A driverless pallet stacker needs two upright chassis sides, 300 a year, welded to the plates between them. With y forward and z up from the floor, the rear skirt ends at y 92, and bulkheads meet the side at y 205–217, 511–521 and 1077–1092. The floor's underside is at z 35 as far as y 1240. A 25 mm load axle at y 1290, z 42.5 pushes up with about 7 kN, shared with a plate alongside. From z 320 upward a 50 mm lift cylinder centred on y 1172, with its axis 18 mm inboard of the side's inner face, bulges 7 mm into the side's own plane; its hose union at z 342 needs a spanner. Lids follow the top edge through (92, 938), (330, 934), (548, 920) and (1153, 883), with M5 screws at y 608 and 1027. Cover panels take M8 screws at (589, 882), (1144, 722), (1112, 102), (625, 62), (522, 748), (508, 77) and (228, 115).

One flat plate can meet every neighbour, so I laser-cut it from 10 mm S355 and weld it. Ten millimetres gives the M8 panel screws their thread without nuts, and leaves 2.5 mm each side of the M5 holes in the top edge. The M8 holes at y 522 and 508 reach across the middle bulkhead's faces at y 521 and 511, where a continuous weld would run into their threads. So I stop the weld on that face 10 mm above and below each hole, a gap of 28 mm, and weld the opposite face through. Both holes are tapped before welding, as the bulkhead's edge then covers part of them.

The wall stops at y 1153, just clear of the cylinder's round side. Only a low toe, z 22 to 92, runs on under it to y 1343 and holds the axle. The wheels push the axle upward, so 37 mm of steel lies over the bore and 8 mm under it. Even if this wall took all 7 kN, the bore would see 7,000 / (25 × 10) = 28 MPa. The laser cuts the bore at 24 mm, and it is reamed to the model's 25 mm after welding, in line with the other toes.

A notch in the front edge, z 272 to 412, lets the spanner reach the union. Two windows with 40 mm corners save 24 kg a wall, and the panels cover them.

The model, in build123d:

```python
"""Side wall, drawn flat: x is the truck's y, y is its height z, and the thickness runs along z."""

from functools import cache
from math import acos, atan2, cos, degrees, radians, sin, tan
from build123d import *

Z = Vector(0, 0, 1)
SIDES = (-1, 1)
HALF = 400
FLOOR_Z = 35
FLOOR_NOSE = 1240
PANEL_T = 2
WALL_T = 10
WALL_X = HALF - PANEL_T - WALL_T
SKIRT_END = 92
SEAM_Y = 548
WALL_END = 1153
WALL_TOP = [(WALL_END, 883), (SEAM_Y, 920), (330, 934), (SKIRT_END, 938)]
DECK_SLOPE = degrees(atan2(WALL_TOP[1][1] - WALL_TOP[0][1], WALL_END - SEAM_Y))
WALL_WINDOWS = [(260, 470, 380, 860), (660, 975, 160, 820)]
SPANNER_NOTCH = (1100, WALL_END + 20, 272, 412)  # opens the cylinder's hose union behind the front panel
FRONT_PANEL_SCREWS = [(589, 882), (1144, 722), (1112, 102), (625, 62)]
REAR_PANEL_SCREWS = [(522, 748), (508, 77), (228, 115)]  # the middle bulkhead's weld stops 10 mm short of the first two
TOE_END = 1343
TOE_LOW = 22
TOE_TOP = 92
DECK_LID_SCREWS = [(s * (WALL_X + WALL_T / 2), y) for y in (60, 480) for s in SIDES]
DRIVE_Y, WHEELBASE = 20, 1270
LOAD_Y = DRIVE_Y + WHEELBASE
LOAD_D = 85
BEARING_D = 25


def outline(points):
    """The face inside the points; a third number rounds that corner."""
    corners = []
    for k, p in enumerate(points):
        here = Vector(*p[:2])
        a, b = ((Vector(*points[j % len(points)][:2]) - here).normalized() for j in (k - 1, k + 1))
        if len(p) == 3 and p[2]:
            half = acos(a.dot(b)) / 2
            corners.append((here + a * (p[2] / tan(half)), here + (a + b).normalized() * (p[2] / sin(half) - p[2]), here + b * (p[2] / tan(half))))
        else:
            corners.append((here,))
    edges = []
    for corner, following in zip(corners, corners[1:] + corners[:1]):
        if len(corner) == 3:
            edges.append(Edge.make_three_point_arc(*corner))
        if (corner[-1] - following[0]).length > 1e-6:
            edges.append(Edge.make_line(corner[-1], following[0]))
    face = Face(Wire(edges))
    return face if face.normal_at().Z > 0 else -face


def oblong(x0, x1, y0, y1, r=0):
    return outline([(x0, y0, r), (x1, y0, r), (x1, y1, r), (x0, y1, r)])


def facing(point, way):
    """A place at the point whose z points that way."""
    return Plane(Vector(point), z_dir=way).location


def holes(d, spots):
    """Through holes along z."""
    with Locations(*spots):
        Hole(d / 2)


def rod(d, length, starts, way=Z, mode=Mode.ADD):
    with Locations(*[facing(p, way) for p in starts]):
        Cylinder(d / 2, length, align=(Align.CENTER, Align.CENTER, Align.MIN), mode=mode)


def drill(d, depth, starts, way=-Z):
    rod(d, depth, starts, way, Mode.SUBTRACT)


DECK_LID = Pos(0, *WALL_TOP[1]) * Rot(-DECK_SLOPE, 0, 0)


def spot(place, x=0, y=0, z=0):
    """A point of a place, in the truck's coordinates."""
    return (place * Pos(x, y, z)).position


def toe_nose(end):
    return [(FLOOR_NOSE + 15, TOE_LOW), (end, TOE_LOW, 20), (end, TOE_TOP, 20)]


@cache
def make_side_wall():
    with BuildPart() as part:
        with BuildSketch():
            add(outline([(SKIRT_END, FLOOR_Z), (FLOOR_NOSE, FLOOR_Z), *toe_nose(TOE_END), (WALL_END, TOE_TOP, 8), *WALL_TOP]))
            add([oblong(*window, 40) for window in WALL_WINDOWS] + [oblong(*SPANNER_NOTCH, 15)], mode=Mode.SUBTRACT)
        extrude(amount=WALL_T)
        holes(8, FRONT_PANEL_SCREWS + REAR_PANEL_SCREWS)
        holes(BEARING_D, [(LOAD_Y, LOAD_D / 2)])
        lid_holes = [spot(DECK_LID, *p) for p in DECK_LID_SCREWS[::2]]
        drill(5, 14, [(p.Y, p.Z, WALL_T / 2) for p in lid_holes], (-sin(radians(DECK_SLOPE)), -cos(radians(DECK_SLOPE)), 0))
    return part.part


result = make_side_wall()
```
